- Seals a suction fan's inlet to the air port beneath it, in a cleaning robot's head.
- Datum: top face of the port, on its axis.
- Port: 26 mm bore in a flat plastic face.
- Fan: flat underside at z 2.8, also with a 26 mm inlet. It is screwed down on its own feet, so the gap may be 0.5 mm more or less.
- Three screw heads, 5.7 mm across, stand on the port's face on a 45 mm circle.
- Suction 7 kPa, damp air.
- The fan is lowered from above, and the seal must stay in place meanwhile.
- 2,000 a year.

The gap varies between 2.3 and 3.3 mm, which is too much for a hard gasket. Foam 4 mm thick is squeezed by 30% at the nominal gap, and still by 17% at the widest. It presses lightly, so it doesn't lift the fan off its feet.

The ring is die cut from sheet. Its bore is 26 mm, like the port's, so nothing stands in the air stream. The outside is 34 mm, which gives a sealing face 4 mm wide and stays 2.6 mm clear of the screw heads. It is glued to the port's face before the fan comes down.

The part in build123d (millimetres):

```python
"""Foam ring."""

from build123d import *

PORT_D = 26
FOAM_D = 34
FOAM_T = 4


def rod(d, z0, z1, on=Location(), draft=0):
    """A cylinder from z0 to z1 of a place; with draft it narrows toward z1."""
    base = Plane((0, 0, z0), z_dir=(0, 0, z1 - z0))
    return on * (Solid.make_cone(d / 2, d / 2 - draft * abs(z1 - z0), abs(z1 - z0), base) if draft else Solid.make_cylinder(d / 2, abs(z1 - z0), base))


def cut(*solids):
    add(list(solids), mode=Mode.SUBTRACT)


outer = FOAM_D
inner = PORT_D
z0 = 0
z1 = FOAM_T

with BuildPart() as piece:
    add(rod(outer, z0, z1))
    cut(rod(inner, z0, z1))

result = piece.part
```
